At the front of a camera lens, one part has to take M46 x 0.75 filters, carry a stepped light baffle and clamp the front glass through it. Measured forward from the camera flange, the lens cell offers a male 40 x 0.5 mm thread at z 48.9 to 53 and ends at z 58.2. The baffle has a 46 x 0.75 mm thread from its rear face to z 64.8 and a 45 mm nose to z 66.4; its rear face must be held at z 59.78, where its inner edge bears on the glass. The part is tightened to 0.5 N m. Behind it a 44.5 mm focus grip reaches z 47.6, and the housing allows 60 mm across and a front end at z 78. 8,000 a year, -20 to +60 °C.

Filter and baffle use the same thread size, so one 46 x 0.75 mm bore serves both. The baffle screws in from the front against a shoulder at z 59.78. Tightening the part on the cell then draws the baffle onto the glass: 0.5 N m on a 40 mm thread gives roughly 0.5/(0.2 x 0.04) = 62.5 N.

The cell's thread engages over 4.1 mm, eight turns. A relief at z 65 to 67.8 parts the baffle's thread from the filter's, which has 2.3 mm, or about three turns.

The front is 50 mm across, leaving 1.9 mm of wall outside the thread reliefs. The rear needs only a 42 mm neck, with 1 mm of wall over the cell's thread, and a cone joins the two. The rear end at z 48.1 clears the grip by 0.5 mm. It is turned from 6061 tube and black anodised.

The model, in CadQuery:

```python
"""Bezel."""

from math import copysign, sqrt
import cadquery as cq

FRONT_Z = 70.1
EDGE = 0.2  # edge break
RECESS = 0.2
BEZEL_D, BEZEL_Z, NECK_D, CONE, CONE_BLEND = 50, 48.1, 42, (51.7, 59.4), 4
FILTER_D = 46
FILTER_RELIEF = (65, 67.8)
BAFFLE_BORE = 35.6
FILTER_THREAD_Z = 61
BEZEL_THREAD_Z = 53.5
HEAD_THREAD_D = 40
GLASS = {
    1: (37, 63.2, 48, 1.8, 17.2, 1.70, 56),
    2: (27, 51, -68, 9, -40.4, 1.83, 43),
    3: (25, 41, 28.3, 7.2, -26, 1.83, 43),
    4: (25, 33.8, -26, 1.2, 0, 1.58, 41),
    5: (21, 29, -37.8, 4.1, -15.2, 1.57, 56),
    6: (21, 24.9, -15.2, 1.2, 22.8, 1.70, 30),
    7: (20, 11.5, 253, 1.2, 59, 1.60, 38),
    8: (20, 10.3, 59, 3.7, -29.4, 1.83, 43),
    9: (19, 6.3, 22.9, 3.1, 0, 1.83, 43),
    10: (18, 1, -88, 1.2, 11.1, 1.81, 25),
    11: (18, -0.2, 11.1, 7, 128, 1.83, 43),
}
FRONT_FLAT = {2: 24.4, 5: 19, 10: 16}  # hollow faces are ground flat outside these diameters


def sag(radius, d):
    return radius and radius - copysign(sqrt(radius**2 - d**2 / 4), radius)


def front_face(n, d):
    """z of element n's front face at diameter d."""
    return GLASS[n][1] - sag(GLASS[n][2], min(d, FRONT_FLAT.get(n, d)))


BAFFLE_Z = front_face(1, BAFFLE_BORE)


def steps(z, *lands):
    """Corners (diameter, z) of a stepped face that starts at z; a land is (diameter, z of its front end)."""
    starts = [z, *(end for _, end in lands)]
    return [corner for start, (d, end) in zip(starts, lands) for corner in ((d, start), (d, end))]


def rim(d, z):
    """Picks the circular edge of diameter d at height z."""
    return lambda e: e.geomType() == "CIRCLE" and abs(e.radius() - d / 2) < 1e-3 and abs(e.Center().z - z) < 1e-3


outside = steps(BEZEL_Z, (NECK_D, CONE[0])) + steps(CONE[1], (BEZEL_D, FRONT_Z))
inside = steps(BEZEL_Z, (HEAD_THREAD_D, BEZEL_THREAD_Z), (HEAD_THREAD_D + RECESS, BAFFLE_Z), (FILTER_D + RECESS, FILTER_THREAD_Z),
               (FILTER_D, FILTER_RELIEF[0]), (FILTER_D + RECESS, FILTER_RELIEF[1]), (FILTER_D, FRONT_Z))

bezel = (
    cq.Workplane("XZ")
    .polyline([(d / 2, z) for d, z in outside + inside[::-1]])
    .close()
    .revolve(360, (0, 0, 0), (0, 1, 0))
)
bezel = bezel.faces("<Z or >Z").edges().chamfer(EDGE)
bezel = bezel.edges().filter(rim(HEAD_THREAD_D + RECESS, BAFFLE_Z)).chamfer(EDGE)
bezel = bezel.edges().filter(rim(NECK_D, CONE[0])).fillet(CONE_BLEND)

result = bezel
```
